The dirt in a pool robot collects in a felt bag, and its owner should lift out bag and dirt together. Design the tray that forms the bag's floor. Its origin is the middle of its underside, which rests on the floor of a tub; 24 mm up, the tub measures 276 (x) by 284 mm inside, with corners of about 22 mm radius, and its walls lean in by 1.5 degrees toward the floor. The bag's 1 mm felt ends in a hem with a 6 mm elastic cord, which has to seal between tray and tub. Two intake frames, each with a flap that shuts down onto the tray's floor, stand on the tray over inlets of 127 (x) by 32 mm, centred at (48, 100) and (-48, -100). Each is held by 3.5 mm screws from below, 71 mm to either side of its inlet's middle and 6 mm nearer the x axis; the tub has room for the heads. Two wire hoops, 4 mm thick, stand at x = ±96 with their feet at y = ±131, and the lid keeps them down. The tray carries 10 N of wet debris in chlorinated water, and 20,000 are needed yearly.

Sealing the hem decides the outline. The tray's wall stands 5.1 mm inside the tub's at the cord, and the felt takes 1 mm of that, so the 6 mm cord is squeezed by a third. A lip at the top, 3.9 mm wide, keeps the hem from riding up and leaves 0.3 mm beyond the felt, so the tray still lifts out.

I mould it in polypropylene, which is light and stands chlorinated water, with a 2 mm floor and a wall 2.5 mm thick and 24 high. The rim stiffens the floor round its two inlets.

The hoops stand in posts 20 mm high. Their sockets are blind, because an open one would let dirt past and the lid's push needs a floor under the wire. Inlets and sockets repeat after half a turn, so the filter fits either way round. The core forms the whole inside and the outside parts at the lip, with no slides.

The part in CadQuery (millimetres):

```python
"""Bag holder. A tray that carries the intakes and lifts out with the bag, so the dirt stays shut in. Its wall squeezes the hem's cord against the tub's, and its lip keeps the hem from riding up; the hoops stand in blind sockets."""

from math import radians, tan
import cadquery as cq

THIN = 2.5  # the tray's wall, its lip and the floor under the sockets
DRAFT, LEAST_DRAFT = 1, 0.55
PLAY = 0.2  # on the diameter, between hoop and socket
PASS = {2.9: 3.3, 3.5: 3.9, 4.2: 4.6}
TUB_X, TUB_Y, TUB_R = 142, 146, 26
INTAKE_L, INTAKE_W, INTAKE_X, INTAKE_Y = 127, 32, 48, 100
INTAKE_SCREWS = [(x, -6) for x in (-71, 71)]
HOLDER_INSET = 9.2
HOLDER_H = 24
HOLDER_FLOOR = 2
HOLDER_LIP = 3.9
HOOP_X = 96
HOOP_Y = 131
HOOP_D = 4


def post(d, z0, z1, draft=DRAFT):
    """A round of diameter d at z0, narrowing toward z1; a negative draft widens it."""
    h = z1 - z0
    return cq.Solid.makeCone(d / 2, d / 2 - h * tan(radians(draft)), h, cq.Vector(0, 0, z0))


HOOP_FEET = [(x, y) for x in (-HOOP_X, HOOP_X) for y in (-HOOP_Y, HOOP_Y)]
INTAKES = [(-INTAKE_X, -INTAKE_Y), (INTAKE_X, INTAKE_Y)]  # front, rear
SCREW_HOLES = [(side * (INTAKE_X + x), side * (INTAKE_Y + y)) for side in (-1, 1) for x, y in INTAKE_SCREWS]


def holder_block(grow, depth, draft):
    """A rounded block that hangs from the holder's top and narrows downward."""
    x, y, r = [size - HOLDER_INSET + grow for size in (TUB_X, TUB_Y, TUB_R)]
    outline = cq.Sketch().rect(2 * x, 2 * y).vertices().fillet(r)
    return (
        cq.Workplane("XY")
        .placeSketch(outline)
        .extrude(depth, taper=draft)
        .mirror("XY")
        .translate((0, 0, HOLDER_H))
    )


def at_hoop_feet(shape):
    return cq.Workplane("XY").pushPoints(HOOP_FEET).eachpoint(lambda loc: shape.moved(loc), True)


intake_openings = (
    cq.Workplane("XY")
    .pushPoints(INTAKES)
    .rect(INTAKE_L, INTAKE_W)
    .extrude(HOLDER_FLOOR)
    .edges("|Z")
    .fillet(5)
)
screw_holes = cq.Workplane("XY").pushPoints(SCREW_HOLES).circle(PASS[3.5] / 2).extrude(HOLDER_FLOOR)

result = (
    holder_block(0, HOLDER_H, 0.6)
    .union(holder_block(HOLDER_LIP, THIN, DRAFT))
    .cut(holder_block(-THIN, HOLDER_H - HOLDER_FLOOR, 0.6))
    .union(at_hoop_feet(post(HOOP_D + 5, 0, HOLDER_H - 4)))
    .cut(at_hoop_feet(post(HOOP_D + PLAY, THIN, HOLDER_H, -LEAST_DRAFT)))
    .cut(intake_openings)
    .cut(screw_holes)
)
```
